A bicycle's battery hangs in a down tube that is open below. This cover hides the battery's underside and travels with it when it is taken out.

Measure along the tube from the battery's hook, and down from the covers' rims, which lie 0.3 mm below the tube's open edges. The tube is 70 mm wide outside. The battery is 62 mm wide, with 11 mm corner radii, and its face lies 11.5 mm down. Its lower end slopes, from 4 mm at the rims to 6.8 mm at the face. Fixed covers continue the line at both ends. They are 70 mm wide and 15 mm deep with 12 mm corners; the lower one ends at 0 and the upper one starts at 374 mm. To come out, the battery swings its upper end down by up to 9 degrees about a point at 0, 2 mm above the rims. The cover must not touch its neighbours on the way. It sees rain, sun and kicked-up stones, and carries no load. Make 3,000 a year.

Sun and 3,000 pieces a year point to an injection moulding in ASA, which stands up to weather without paint. The wall is about 2.5 mm. The sides lean in by 0.8 mm over their 15 mm height, about 3 degrees, so the part leaves the mould along its depth without slides.

The outside matches the neighbours: 70 mm wide, 15 mm deep, 12 mm corners. Inside, the floor lies 12.5 mm down, which leaves 1 mm over the battery's face for a bonding tape, so the cover needs no screws.

It runs from 1.5 to 373 mm. The lower end is closed and slopes by 3 mm over its depth. The swing carries its bottom edge toward the fixed cover by 17 × sin 9° = 2.7 mm; a square end would hit, while the sloped one still clears at 20 °C, by about 1.8 mm at the bottom edge and 1.2 mm at the rim. The upper end swings away from its neighbour, so it needs no such slope.

In the sun, the lower rim needs that room. ASA grows by about 0.07 mm per metre and kelvin more than the aluminium battery. At 60 °C, 40 K warmer than when it was bonded, each end has moved out by 0.186 × 0.07 × 40 = 0.5 mm. A rim that started at 0.5 mm would then hit the fixed cover by about 0.3 mm on the swing; this one clears it by about 0.7 mm. The inside of the lower end starts at 3.25 mm, to clear the battery, so the end wall is 1.7 mm thick.

Without a drain, the closed lower end would also hold rain that runs down inside, against the battery. Two 5 mm holes go through the floor at its lowest edge, centred 8.5 mm from the hook and 23 mm to each side of the middle. There they clear the bonding tape, which is 38 mm wide and starts 9 mm from the hook; it would partly cover a single hole in the middle.

CAD program (FreeCAD, mm):

```python
"""Battery cover: x runs up the tube, with the hook at x = 31; the rim is at z = 0, and the cover hangs below it."""

import FreeCAD as App
import Part
from FreeCAD import Vector

DOWN_WIDE = 70
COVER_WALL = 2.5
BATTERY_TO = 405
COVER_FROM = -32
COVER_HIGH = 15
HOOK_X = 31
HEAT_ROOM = 1  # the outside of the lower end starts this much further up, as the cover outgrows the battery in the sun
DRAIN_D, DRAIN_X, DRAIN_Y = 5, HOOK_X + 8.5, 23  # one on each side of the bonding tape

COVER_SPANS = {"foot": (COVER_FROM, HOOK_X, 0.4), "battery": (HOOK_X + 0.5, BATTERY_TO - 1, 0.2)}  # from, to, slope of the lower end


def prism(points, along):
    return Part.Face(Part.makePolygon(points + points[:1])).extrude(along)


def cover_body(which, inset=0, room=0):
    x0, x1, slope = COVER_SPANS[which]
    half, high = DOWN_WIDE / 2 - inset, COVER_HIGH - inset
    section = [(-half, 0), (0.8 - half, -high), (half - 0.8, -high), (half, 0)]
    body = prism([Vector(x0 + inset, y, z) for y, z in section], Vector(x1 - x0 - inset, 0, 0))
    bottom_edges = [
        e for e in body.Edges
        if abs(e.tangentAt(e.FirstParameter).x) > 0.99 and e.CenterOfMass.z < 0.01 - high
    ]
    body = body.makeFillet(12 - inset, bottom_edges)
    # sloping lower end
    start, below = x0 + inset * 1.1 + room, COVER_HIGH + 1
    end = [(start - slope, 1), (start + slope * below, -below), (x0 - 1, -below), (x0 - 1, 1)]
    end_cut = prism([Vector(x, -DOWN_WIDE, z) for x, z in end], Vector(0, 2 * DOWN_WIDE, 0))
    return body.cut(end_cut)


which = "battery"

# drain holes through the floor, at its lowest edge
drains = [
    Part.makeCylinder(DRAIN_D / 2, COVER_WALL + 2, Vector(DRAIN_X, y, -COVER_HIGH - 1))
    for y in (-DRAIN_Y, DRAIN_Y)
]

result = cover_body(which, room=HEAT_ROOM).cut(cover_body(which, COVER_WALL)).cut(drains)
Part.show(result)
```
